Background: an adjustable steel stop ends a piston's travel in an air cylinder. This part closes the cylinder and carries the stop. Heights are from the housing's end face, outward positive.

- Housing: 65 mm mouth down to −2.9, then M64 × 1.5 to −11; O-ring 61.5 × 2 in the mouth. The liner ends at −9.0, the piston at −9.05 at full adjustment.
- Stop: a 26.92 mm nose with an O-ring, 27.5 outside, at −0.8, then an M30 × 1.5 thread from 6.7 outward. It moves 1.25 mm either way and is screwed in from outside.
- A lock nut on the stop, 78 across, bears on the outer face.
- Loads: 8 bar; 4,300 N outward from the stop while it brakes the piston.
- The next cylinder is 86 mm away.
- Two a drive, 600 a year.

One axis has to serve two threads and a seal bore, so this is a turned piece: 6061-T6 bar, two chuckings, anodised black.

The stop's O-ring travels between −2.05 and 0.45. A 27 mm bore from −4.9 to 2.5 covers that, with a chamfer that leads the ring in. The ring also has to pass the M30 thread, whose core is 28.5, so it goes through uncut.

The M30 thread is 8.5 mm long, with a 0.5 mm chamfer at its mouth. When the stop is fully out, the stop's thread starts at 7.95, so 6.55 mm engage. At 4,300 N, with half of that as shear area, it sees 4,300 / (π × 29 × 3.28) = 14 MPa. A relief groove parts it from the bore.

The outer spigot ends at −8.9, just short of the liner, so the 78 mm flange seats on the housing. The flange is 15 high and gives the lock nut its full face. Four 6 mm holes in it take a pin spanner.

The model, in CadQuery:

```python
"""Stop cover."""

import cadquery as cq

LEAD_IN = 0.5
STOP_THREAD_D = 30
CAP_THREAD_D = 64
MOUTH_DEPTH = 2.9
CAP_D = 78
CAP_SPIGOT = 8.9
CAP_NECK_D = 61.6
CAP_HOLLOW_D = 50
COVER_H = 15
COVER_RECESS, COVER_BORE, COVER_RELIEF = 4, 27, (30.5, 3.5, 6.5)
SPANNER_PCD, SPANNER_HOLE = 54, (6, 5)


def turned(profile):
    """The turned piece, from the (diameter, z) corners of its half section."""
    section = cq.Workplane("XZ").polyline([(d / 2, z) for d, z in profile]).close()
    return section.revolve(360, (0, 0, 0), (0, 1, 0))


CAP_NECK_L = MOUTH_DEPTH
SPIGOT_PROFILE = [(CAP_THREAD_D - 2, -CAP_SPIGOT), (CAP_THREAD_D, 1 - CAP_SPIGOT), (CAP_THREAD_D, -CAP_NECK_L), (CAP_NECK_D, -CAP_NECK_L), (CAP_NECK_D, 0)]

COVER_LEAD_IN = [(COVER_BORE + 2 * LEAD_IN, COVER_RELIEF[1]), (COVER_BORE, COVER_RELIEF[1] - 2 * LEAD_IN)]

relief_d, relief_from, relief_to = COVER_RELIEF
cover = turned([*SPIGOT_PROFILE, (CAP_D, 0), (CAP_D, COVER_H - LEAD_IN), (CAP_D - 2 * LEAD_IN, COVER_H),
                (STOP_THREAD_D + 2 * LEAD_IN, COVER_H), (STOP_THREAD_D, COVER_H - LEAD_IN), (STOP_THREAD_D, relief_to), (relief_d, relief_to),
                (relief_d, relief_from), *COVER_LEAD_IN, (COVER_BORE, COVER_RECESS - CAP_SPIGOT),
                (CAP_HOLLOW_D, COVER_RECESS - CAP_SPIGOT), (CAP_HOLLOW_D, -CAP_SPIGOT)])

spanner_d, spanner_depth = SPANNER_HOLE
spanner_holes = (
    cq.Workplane("XY", origin=(0, 0, COVER_H))
    .polarArray(SPANNER_PCD / 2, 45, 360, 4)
    .circle(spanner_d / 2)
    .extrude(-spanner_depth)
)

result = cover.cut(spanner_holes)
```
